Three 76 mm square box beams of a telescope's yoke converge at 31.6° to the polar axis and end on this part, which joins them to the lower bearing's stub. Measured from the polar axis, the beams' centres meet its north face at (68, 17), (-68, 17) and (0, -68) mm. On the south face sits the stub's 90 mm flange, 12 mm thick, with a 25 mm pilot and four M8 x 25 screws on a 35 mm radius. A cable bundle passes through at (50, 87) in an M25 x 1.5 gland. The bearing returns 1,870 N of thrust and 150 N across, outdoors, and we build five yokes a year.

Everything lands on two flat faces, so this is a plain disk, laser-cut from S235, which welds well to the beams. Cut at their slope, the beams are 76 / cos 31.6° = 89 mm long on the face, and the side beams' rounded corners reach almost 125 mm from the axis. That gives the 250 mm diameter.

At 20 mm thick it takes the M8 screws 13 mm deep, more than one and a half diameters. Tapped right through, their holes would come out 24.7 mm from the axis each way, across the beams' inner faces at 68 - 89 / 2 = 23.5 mm, where the welds run. So they are blind holes, 17 mm deep with 14 mm of thread, drilled and tapped from the south face after welding. The drill's point goes 2 mm deeper and leaves 1 mm of steel, so the thread is finished with a bottoming tap. The M25 thread for the gland has about 12 mm of steel outside it.

The 25 mm pilot hole sets where the polar axis runs, and welding would move it. A reamer only follows the hole it finds, so the laser cuts this one at 22 mm; in the welded yoke it is bored true to the axis, and then reamed to 25 mm. The model still has this hole at 25 mm, not yet at the laser's 22 mm. The rims get a 0.4 mm chamfer, because hands guide the yoke into its bearing here.

CAD program (build123d, mm):

```python
"""South disk."""

from collections import namedtuple
from math import cos, radians, sin
from build123d import *

Bore = namedtuple("Bore", "at along d depth tap thread ream through", defaults=(0, 0, False, True))
PITCH = {3: 0.5, 4: 0.7, 5: 0.8, 6: 1, 8: 1.25, 10: 1.5, 12: 1.75, 16: 2, 20: 2.5}
DOWN, UP = (0, 0, -1), (0, 0, 1)
ON_BASE = (Align.CENTER, Align.CENTER, Align.MIN)
PLATE_BREAK = 0.4


def polar(radius, angle):
    return radius * cos(radians(angle)), radius * sin(radians(angle))


def ring(radius, count, start=0):
    return [polar(radius, start + 360 * k / count) for k in range(count)]


def level(points, z):
    return [(x, y, z) for x, y in points]


def plain(points, d, depth, along=DOWN, through=True, ream=False):
    return [Bore(at, along, d, depth, ream=ream, through=through) for at in points]


def drill(holes):
    """Cuts the holes into the part being built; blind ones end in the drill's point."""
    for hole in holes:
        mouth = Plane(hole.at, z_dir=hole.along)
        with Locations(mouth):
            Cylinder(hole.d / 2, hole.depth, align=ON_BASE, mode=Mode.SUBTRACT)
            if hole.tap:
                Cylinder(hole.tap / 2, hole.thread, align=ON_BASE, mode=Mode.SUBTRACT)
        if not hole.through:
            with Locations(mouth.offset(hole.depth)):
                Cone(hole.d / 2, 0, 0.3 * hole.d, align=ON_BASE, mode=Mode.SUBTRACT)


DISK_R = 125
DISK_T = 20
CABLE_WAY = (50, 87)
GLAND_THREAD = (25, 1.5)
STUB_SCREWS = ring(35, 4, 45)
STUB_PILOT = 25
STUB_THREAD, STUB_DRILLED = 14, 17  # blind, clear of the beams' welds; made from the south face after welding
DISK_PILOT = plain([(0, 0, 0)], STUB_PILOT, DISK_T, UP, ream=True)
DISK_HOLES = [Bore(at, UP, 8 - PITCH[8], STUB_DRILLED, 8, STUB_THREAD, through=False) for at in level(STUB_SCREWS, 0)]
GLAND_HOLE = [Bore((*CABLE_WAY, 0), UP, GLAND_THREAD[0] - GLAND_THREAD[1], DISK_T, GLAND_THREAD[0], DISK_T)]


def south_disk_outline():
    with BuildSketch() as outline:
        Circle(DISK_R)
    return outline.sketch


outline = south_disk_outline()
thickness = DISK_T
holes = DISK_PILOT + DISK_HOLES + GLAND_HOLE
edge_break = PLATE_BREAK
sides = (UP, DOWN)

with BuildPart() as piece:
    extrude(outline, amount=thickness, dir=UP)
    if edge_break:
        chamfer([edge for side in sides for edge in piece.faces().sort_by(Axis((0, 0, 0), side))[-1].outer_wire().edges()], edge_break)
    drill(holes)

result = piece.part
```
